Please design the outline and holes of a board that carries a 2.5-inch drive in a PCI Express slot; the copper is handled separately. Sizes in mm: x down from the bracket's chassis seat, y inward from its outer face.

- Slot: standard x16 edge with rear hook, 1.57 thick, ending at x 104.86, key at y 59.05. It must also enter x4 and x8 slots, but never a PCI slot.
- Bracket: inner face y 0.86; M3 screws at y 7.6, x 58.9 and 96.9.
- Drive: lies flat over x 20.5 to 90.3; M3 threads at x 24.54 and 86.26, y 29.7 and 106.3. Its socket sets it along y. It gives off 25 W and needs air underneath.
- Connector legs: 1.2 holes at y 122.2, x 38.2 and 82.2; and at y 135.9 and 140.2, x 22.8 and 35.6. A cable mouth at y 146.65 must be flush with the edge.

Plugging in pushes 50 N along y, 3.5 above the board, with the board held at its bracket end.

FR4, drilled and routed, suits an outline this irregular, and the cutter asks for inside corners of at least 0.5 mm radius. The edge gets a 20 degree bevel on both faces to spread the slot's contacts. Besides the key, two 2.7 mm notches pass the end walls of x4 and x8 slots, and a guard tab 8 mm long blocks PCI slots. An ear at the bracket end carries the lower screw.

Air reaches the drive through a window of 48.2 x 69.5 mm. The rails left beside it are 11.1 and 12.6 mm wide and carry the 50 N push. Its offset from the board's middle bends them: 50 x 4.3 / 9.7 = 22 MPa, plus 1.3 MPa direct, which is low for FR4.

The drive's screws get slots of 3.4 x 5.5 mm, long along y, so an M3 screw can move 1.25 mm either way and the socket decides where the drive stops. The holes for the bracket's screws are a close 3.2 mm, to keep the board square.

The model, in FreeCAD:

```python
"""Circuit board."""

import math

import FreeCAD as App
import Part
from FreeCAD import Vector

TAB_XS = (58.9, 96.9)
SCREW_Y = 7.6
BOARD_T, BOARD_R = 1.57, 0.5
BOARD_TOP_X, BOARD_FOOT_X, EDGE_X = 20.2, 92.11, 104.86
KEY_Y, KEY_W, KEY_D = 59.05, 1.9, 8.4
BOARD_FRONT, EDGE_START, EDGE_END = KEY_Y - 57.15, KEY_Y - 12.15, KEY_Y + 72.15
NOTCH_YS, NOTCH_W = (KEY_Y + 22.15, KEY_Y + 39.15), 2.7  # these pass the end walls of x4 and x8 slots
EDGE_CHAMFER, BEVEL_ANGLE, BEVEL_D = 0.5, 20, 1.2
HOOK_START, HOOK_THROAT, BOARD_REAR = KEY_Y + 74.9, KEY_Y + 81.9, KEY_Y + 87.6
HOOK_GAP, HOOK_H, HOOK_R, HOOK_LEAD, HOOK_RELIEF_D = 4.8, 9.8, 1.75, (2.4, 1.4), 8.98
EAR_X, EAR_L = EDGE_X - 4.5, 15.0  # carries the lower screw and ends on the standard's outline
GUARD_L, GUARD_GAP = 8.0, 3.65  # keeps the card out of PCI slots
WINDOW_W, WINDOW_FRONT, WINDOW_REAR = 48.2, 32.5, 102.0
SCREW_HOLE = 3.2  # close holes, which square the board on the bracket
DRIVE_SLOT_W, DRIVE_SLOT_L = 3.4, 5.5
SCREWS = [(x, SCREW_Y) for x in TAB_XS]
DRIVE_X, DRIVE_END = 55.4, 120.3
DRIVE_HOLES = [(DRIVE_X + side * 61.72 / 2, DRIVE_END - back) for side in (-1, 1) for back in (14.0, 90.6)]
PLUG_OFFSET = 4.8
PLUG_D = 4.6
SOCKET_AT = (DRIVE_X + PLUG_OFFSET, DRIVE_END - PLUG_D)
SOCKET_LOCKS = [(side * 22.0, 6.5) for side in (-1, 1)]
LOCK_HOLE = 1.2
PORT_AT = (29.2, 134.6)
PORT_LOCK_XS, PORT_LOCK_YS = (-6.4, 6.4), (1.3, 5.6)  # the pair toward the mouth takes the cable's leverage
PORT_LOCKS = [(x, y) for x in PORT_LOCK_XS for y in PORT_LOCK_YS]
LOCK_HOLES = [(at[0] + x, at[1] + y) for at, locks in ((SOCKET_AT, SOCKET_LOCKS), (PORT_AT, PORT_LOCKS)) for x, y in locks]
GUARD_END, HOOK_X = EDGE_START - GUARD_GAP, BOARD_FOOT_X + HOOK_H
BOARD = [(BOARD_TOP_X, BOARD_FRONT, 1), (EAR_X, BOARD_FRONT, 1), (EAR_X, BOARD_FRONT + EAR_L, 1), (BOARD_FOOT_X, BOARD_FRONT + EAR_L, 1),
         (BOARD_FOOT_X, GUARD_END - GUARD_L, 1), (EAR_X, GUARD_END - GUARD_L, BOARD_R), (EAR_X, GUARD_END, BOARD_R),
         (BOARD_FOOT_X, GUARD_END, 1.8), (BOARD_FOOT_X, EDGE_START, 1.8), (EDGE_X, EDGE_START, 0), (EDGE_X, EDGE_END, 0),
         (EDGE_X - HOOK_RELIEF_D, EDGE_END, 1.3), (EDGE_X - HOOK_RELIEF_D, HOOK_START, 1.3), (HOOK_X, HOOK_START, BOARD_R),
         (HOOK_X, BOARD_REAR - HOOK_LEAD[1], BOARD_R), (HOOK_X - HOOK_LEAD[0], BOARD_REAR, BOARD_R),
         (BOARD_FOOT_X + HOOK_GAP, BOARD_REAR, BOARD_R), (BOARD_FOOT_X + HOOK_GAP, HOOK_THROAT, HOOK_R),
         (BOARD_FOOT_X, HOOK_THROAT, HOOK_R), (BOARD_FOOT_X, BOARD_REAR, BOARD_R), (BOARD_TOP_X, BOARD_REAR, 1)]
EDGE_SLOTS = [(KEY_Y, KEY_W), *[(y + NOTCH_W / 2, NOTCH_W) for y in NOTCH_YS]]
UP = Vector(0, 0, BOARD_T)


def rounded(corners):
    """A polygon with a radius at each corner that has one."""
    points = [Vector(x, y, 0) for x, y, _ in corners]
    bends = []
    for i, (_, _, radius) in enumerate(corners):
        corner = points[i]
        if not radius:
            bends.append((corner, corner, corner))
            continue
        back = (points[i - 1] - corner).normalize()
        ahead = (points[(i + 1) % len(points)] - corner).normalize()
        half = back.getAngle(ahead) / 2
        reach = radius / math.tan(half)
        middle = corner + (back + ahead).normalize() * (radius / math.sin(half) - radius)
        bends.append((corner + back * reach, middle, corner + ahead * reach))
    edges = []
    for i, (start, middle, end) in enumerate(bends):
        edges.append(Part.LineSegment(bends[i - 1][2], start).toShape())
        if corners[i][2]:
            edges.append(Part.Arc(start, middle, end).toShape())
    return Part.Face(Part.Wire(edges))


def slot(x, y, length, width, angle=0):
    """A slot through the board, centred on x and y, with its overall length."""
    s, r = (length - width) / 2, width / 2
    face = Part.Face(Part.Wire([
        Part.LineSegment(Vector(-s, -r, 0), Vector(s, -r, 0)).toShape(),
        Part.Arc(Vector(s, -r, 0), Vector(s + r, 0, 0), Vector(s, r, 0)).toShape(),
        Part.LineSegment(Vector(s, r, 0), Vector(-s, r, 0)).toShape(),
        Part.Arc(Vector(-s, r, 0), Vector(-s - r, 0, 0), Vector(-s, -r, 0)).toShape(),
    ]))
    face.Placement = App.Placement(Vector(x, y, 0), App.Rotation(Vector(0, 0, 1), angle))
    return face.extrude(UP)


board = rounded(BOARD).extrude(UP)
for y, width in EDGE_SLOTS:
    board = board.cut(slot(EDGE_X, y, 2 * KEY_D, width))
mouth_edges = [
    edge for edge in board.Edges
    if edge.BoundBox.ZLength > BOARD_T / 2 and all(abs(v.X - EDGE_X) < 1e-4 for v in edge.Vertexes)
]
board = board.makeChamfer(EDGE_CHAMFER, mouth_edges)

window = rounded([
    (DRIVE_X - WINDOW_W / 2, WINDOW_FRONT, BOARD_R),
    (DRIVE_X + WINDOW_W / 2, WINDOW_FRONT, BOARD_R),
    (DRIVE_X + WINDOW_W / 2, WINDOW_REAR, BOARD_R),
    (DRIVE_X - WINDOW_W / 2, WINDOW_REAR, BOARD_R),
]).extrude(UP)
board = board.cut(window)
for x, y in DRIVE_HOLES:
    board = board.cut(slot(x, y, DRIVE_SLOT_L, DRIVE_SLOT_W, 90))
for holes, diameter in ((SCREWS, SCREW_HOLE), (LOCK_HOLES, LOCK_HOLE)):
    for x, y in holes:
        board = board.cut(Part.makeCylinder(diameter / 2, BOARD_T, Vector(x, y, 0)))

# lead-in bevel on both faces of the card edge
bevel_drop = 2 * BEVEL_D * math.tan(math.radians(BEVEL_ANGLE))
for z, side in ((0, -1), (BOARD_T, 1)):
    start = Vector(EDGE_X - BEVEL_D, 0, z)
    profile = Part.makePolygon([
        start,
        Vector(EDGE_X + BEVEL_D, 0, z - side * bevel_drop),
        Vector(EDGE_X + BEVEL_D, 0, z),
        start,
    ])
    bevel = Part.Face(profile).extrude(Vector(0, BOARD_REAR, 0))
    board = board.cut(bevel)

result = board
Part.show(result)
```
